- Floating tub of a toy paddle fish. It carries 180 g all-up, itself included, with its lowest opening at least 10 mm above fresh water.
- Datum: middle of the outer bottom; x aft, z up.
- Gearbox arms, 9.4 mm wide, cross the sides at x = -17.5, undersides at z = 31.5. Their flanges hang outside, inner faces at y = ±45.1, each with a window 3.6 wide at z = 29.1 to 31.3 for a catch.
- Motor cover's peg: 8 mm, at x = -31.5, tip at z = 1.9.
- Battery unit: underside z = 27.5. Its bay spans x = 33.4 to 47.2, y = ±34.3, with corners rounded to 3.5; its box, ahead of that, y = ±23. Held without screws. The solar panel's two 1 mm leads pass forward beneath it, at y = 0.
- Tail pin: 5.1 mm, 5.4 over its two crush ribs, 6 long, hanging from z = 35 at x = 77; turns stiffly.
- Eye piece: sits on the rim at z = 48; its 21 mm mouth lies flat at x = -64.3.
- 100,000 a year.

Flotation comes first. A round-ended outline of 128 x 90 mm gives about 9,540 mm² at the waterline, so 180 g sinks it (180,000 + 7,000) / 9,540 = 19.6 mm. The notch sills at 31.5 stay 11.9 mm clear.

I mould it in ABS with 1.5 mm walls and 1° of draft, so that it leaves a straight-opening mould. The notches are 9.8 wide, 0.2 a side over the arms. A barb under each reaches 0.6 mm behind the flange's inner face; squeezing the sides releases it.

Ribs carry the battery unit at 27.5, and steps on them rise to 36 and wedge it with 0.1 mm of interference a side. Four crush ribs grip the motor cover's peg.

The tail's socket stands outside the stern on a web that thickens from 2.4 to 4.4 mm, so the tub has no hole there. A flat on the bow backs the mouth.

The part in CadQuery (millimetres):

```python
"""Hull."""

from math import cos, radians, sin, tan
import cadquery as cq

DRAFT = 0.6  # on ribs and bosses; the tub's walls have HULL_DRAFT
SHUT_OFF = 3  # on the sides of notches and windows
GRIP = 0.2  # interference across the battery unit and across a peg's crush ribs: twice what mouldings scatter
SLIP, CRUSH_D, CRUSH_L = 0.1, 0.7, 1.8  # play of a peg between its crush ribs, and their size
LEAD_IN = 0.3
RIB_T = 1
HULL_L, HULL_W, HULL_H, HULL_WALL, HULL_DRAFT, BILGE_R, RIM_R = 128, 90, 48, 1.5, 1, 10, 0.4
AXLE_X, AXLE_Z = -17.5, 35
NOTCH_W, NOTCH_R = 9.8, 2
SILL_BARB_W, SILL_BARB_H, SILL_BARB_GRIP = 3, 2.3, 0.6  # under each notch, behind the gearbox's flange
BOW_PAD_X, BOW_PAD_R = -64.3, 9.5
RIB_TOP, RIB_STEP_TOP, RIB_STEP_R, RIB_Y, RIB_FRONT = 27.5, 36, 1.5, 14.5, -7.5
WIRE_GAP_W, WIRE_GAP_H = 6, 4  # the panel's leads pass under the holder
FLOOR_SOCKET_D, FLOOR_SOCKET_TOP, FLOOR_GUSSET_R = 10.8, 5.1, 8.5
TAIL_X, TAIL_Z, TAIL_SOCKET_D, TAIL_SOCKET_H, TAIL_WEB_T = 77, 35, 8, 7, (2.4, 4.4)  # the web thickens from the stern to the socket
MODULE = 0.5
PINION_TEETH = 8
WHEEL_TEETH = 48
CROWN_X = -MODULE * (PINION_TEETH + WHEEL_TEETH) / 2  # the crown gear's pin and the motor, ahead of the axle
AXLE_ARM_BOTTOM = -3.5
AXLE_ARM_END = 46.8
FLANGE_T = 1.7
PEG_D = 8
MOUTH_Z = -5.3
TAIL_PIN_D = 5.1
HOLDER_X = 40.3
HOLDER_HALF = 34.3
BAY_HALF = 6.9
BOX_HALF = 23
BOX_H = 15
MOTOR_X = AXLE_X + CROWN_X
NOTCH_SILL, FLANGE_Y = AXLE_Z + AXLE_ARM_BOTTOM, AXLE_ARM_END - FLANGE_T
SIDES = (-1, 1)
floor = HULL_WALL / 2  # ribs and bosses are rooted halfway into the hull's bottom


def lean(height, draft=DRAFT):
    """How far a drafted wall moves in over that height."""
    return abs(height) * tan(radians(draft))


def about(middle, size):
    return middle - size / 2, middle + size / 2


def block(x, y, top):
    """A drafted block that spans x and y at its top and widens down to the floor."""
    spread = 2 * lean(top - floor)
    return (
        cq.Workplane(origin=(sum(x) / 2, sum(y) / 2, floor))
        .rect(abs(x[1] - x[0]) + spread, abs(y[1] - y[0]) + spread)
        .extrude(top - floor, taper=DRAFT)
    )


def hull_body(inset=0):
    """The solid tub, or the room that lies so far inside its skin."""
    return (
        cq.Workplane(origin=(0, 0, HULL_H))
        .slot2D(HULL_L - 2 * inset, HULL_W - 2 * inset)
        .extrude(inset - HULL_H, taper=HULL_DRAFT)
        .faces("<Z")
        .edges()
        .fillet(BILGE_R - inset)
    )


def bow_pad_plane(top):
    """The flat that the mouth lies on; it leans with the hull's wall."""
    return cq.Plane(origin=top, xDir=(0, -1, 0), normal=(-cos(radians(HULL_DRAFT)), 0, -sin(radians(HULL_DRAFT))))


def notches():
    """The notches in the rim that take the arms of the gearbox."""
    mouth = NOTCH_W / 2 + lean(HULL_H - NOTCH_SILL, SHUT_OFF)
    half = [(NOTCH_W / 2, NOTCH_SILL), (mouth, HULL_H), (NOTCH_W, HULL_H), (NOTCH_W, HULL_H + 1)]
    return (
        cq.Workplane("XZ", origin=(0, HULL_W, 0))
        .polyline([(AXLE_X + x, z) for x, z in half] + [(AXLE_X - x, z) for x, z in half[::-1]])
        .close()
        .extrude(2 * HULL_W)
        .edges("|Y")
        .filter(lambda e: abs(abs(e.Center().x - AXLE_X) - mouth) < 0.01)
        .fillet(NOTCH_R)
    )


# the holder wedges between the steps of the ribs
slack = lean(BOX_H - RIB_STEP_TOP + RIB_TOP) + GRIP / 2
cross = about(HOLDER_X - BAY_HALF + slack - RIB_T / 2, RIB_T)
ribs = block(cross, about(0, HULL_W), RIB_TOP)
for side in SIDES:
    ribs = ribs.union(block((RIB_FRONT, HULL_L / 2), about(side * RIB_Y, RIB_T), RIB_TOP))
steps = lean(RIB_STEP_TOP - RIB_TOP)
for side in SIDES:
    ribs = ribs.union(block((cross[0] + steps, cross[1]), (side * (BOX_HALF - slack), side * HULL_W / 2), RIB_STEP_TOP))
    ribs = ribs.union(block((HOLDER_X + BAY_HALF - slack, HULL_L / 2), about(side * RIB_Y, RIB_T), RIB_STEP_TOP))
ribs = (
    ribs.faces(">Z")
    .edges()
    .filter(lambda e: e.Length() < 2 * RIB_T and abs(e.Center().y) < HOLDER_HALF and e.Center().x < HOLDER_X + 2 * BAY_HALF)
    .fillet(RIB_STEP_R)
)
wire_gap = (
    cq.Workplane(origin=(sum(cross) / 2, 0, RIB_TOP))
    .rect(5 * RIB_T, WIRE_GAP_W)
    .extrude(-WIRE_GAP_H, taper=3)
)
ribs = ribs.cut(wire_gap).intersect(hull_body(HULL_WALL / 2))

hull = hull_body().faces(">Z").edges().fillet(RIM_R)

# flat for the mouth
above = cq.Workplane(origin=(0, 0, HULL_H)).box(2 * HULL_L, HULL_W, HULL_H, centered=(True, True, False))
bow_pad = (
    cq.Workplane(bow_pad_plane((BOW_PAD_X, 0, HULL_H)))
    .moveTo(-BOW_PAD_R, MOUTH_Z)
    .threePointArc((0, MOUTH_Z - BOW_PAD_R), (BOW_PAD_R, MOUTH_Z))
    .lineTo(BOW_PAD_R + 0.2, -MOUTH_Z)
    .lineTo(-BOW_PAD_R - 0.2, -MOUTH_Z)
    .close()
    .extrude(-2 * HULL_WALL)
    .cut(above)
)
hull = hull.union(bow_pad)

# rudder socket on its web
stern, socket = HULL_L / 2 - HULL_WALL / 2, TAIL_X - TAIL_SOCKET_D / 2
foot = TAIL_Z - TAIL_SOCKET_H
half = [(stern - HULL_WALL, TAIL_WEB_T[0] / 2), (socket + HULL_WALL, TAIL_WEB_T[1] / 2)]
web_plan = (
    cq.Workplane(origin=(0, 0, HULL_H))
    .polyline([(x, -y) for x, y in half] + half[::-1])
    .close()
    .extrude(-HULL_H, taper=DRAFT)
)
web = (
    cq.Workplane("XZ", origin=(0, TAIL_SOCKET_D, 0))
    .polyline([(stern, HULL_H), (stern, foot - TAIL_SOCKET_H), (socket, foot), (TAIL_X, foot), (TAIL_X, TAIL_Z), (socket, TAIL_Z), (HULL_L / 2, HULL_H)])
    .close()
    .extrude(2 * TAIL_SOCKET_D)
    .intersect(web_plan)
)
tail_top = cq.Workplane(origin=(TAIL_X, 0, TAIL_Z))
tail_socket = tail_top.circle(TAIL_SOCKET_D / 2).extrude(-TAIL_SOCKET_H, taper=DRAFT)
hull = (
    hull.union(web)
    .union(tail_socket)
    .copyWorkplane(cq.Workplane(origin=(TAIL_X, 0, TAIL_Z)))
    .cskHole(TAIL_PIN_D + SLIP, TAIL_PIN_D + SLIP + 2 * LEAD_IN, 90)
)

hull = hull.cut(hull_body(HULL_WALL))
inner_rim = hull.faces(">Z").val().innerWires()[0]
hull = hull.newObject(inner_rim.Edges()).fillet(RIM_R)
hull = hull.cut(notches()).union(ribs)

# the gearbox's flanges snap over these barbs; pressing the sides in frees them
skin, tip, catch = HULL_W / 2 - lean(HULL_H - NOTCH_SILL, HULL_DRAFT), FLANGE_Y + SILL_BARB_GRIP, NOTCH_SILL - SILL_BARB_H
barb = [(skin - HULL_WALL / 2, NOTCH_SILL), (skin, NOTCH_SILL), (tip, catch + 0.4), (tip, catch), (skin - HULL_WALL / 2, catch)]
for side in SIDES:
    hull = hull.union(
        cq.Workplane("YZ", origin=(AXLE_X - SILL_BARB_W / 2, 0, 0))
        .polyline([(side * y, z) for y, z in barb])
        .close()
        .extrude(SILL_BARB_W)
    )

# socket for the motor cover's peg
hull = hull.union(
    cq.Workplane(origin=(MOTOR_X, 0, floor))
    .circle(FLOOR_SOCKET_D / 2 + lean(FLOOR_SOCKET_TOP - floor))
    .extrude(FLOOR_SOCKET_TOP - floor, taper=DRAFT)
)
gusset = block(about(MOTOR_X, 2 * FLOOR_GUSSET_R), about(0, RIB_T), FLOOR_SOCKET_TOP - 1)
for angle in (45, 135):
    hull = hull.union(gusset.rotate((MOTOR_X, 0, 0), (MOTOR_X, 0, 1), angle))
peg_hole = (
    cq.Workplane(origin=(MOTOR_X, 0, FLOOR_SOCKET_TOP))
    .circle((PEG_D + SLIP) / 2)
    .extrude(HULL_WALL - FLOOR_SOCKET_TOP, taper=DRAFT)
)
peg_mouth = (
    cq.Workplane(origin=(MOTOR_X, 0, FLOOR_SOCKET_TOP))
    .circle((PEG_D + SLIP) / 2 + LEAD_IN)
    .extrude(-(LEAD_IN + 0.1), taper=45)
)
crush_ribs = (
    cq.Workplane(origin=(MOTOR_X, 0, HULL_WALL))
    .polarArray((PEG_D - GRIP + CRUSH_D) / 2, 0, 360, 4)
    .circle(CRUSH_D / 2)
    .extrude(2 * LEAD_IN + CRUSH_L)
)
hull = hull.cut(peg_hole).cut(peg_mouth).union(crush_ribs)

result = hull
```
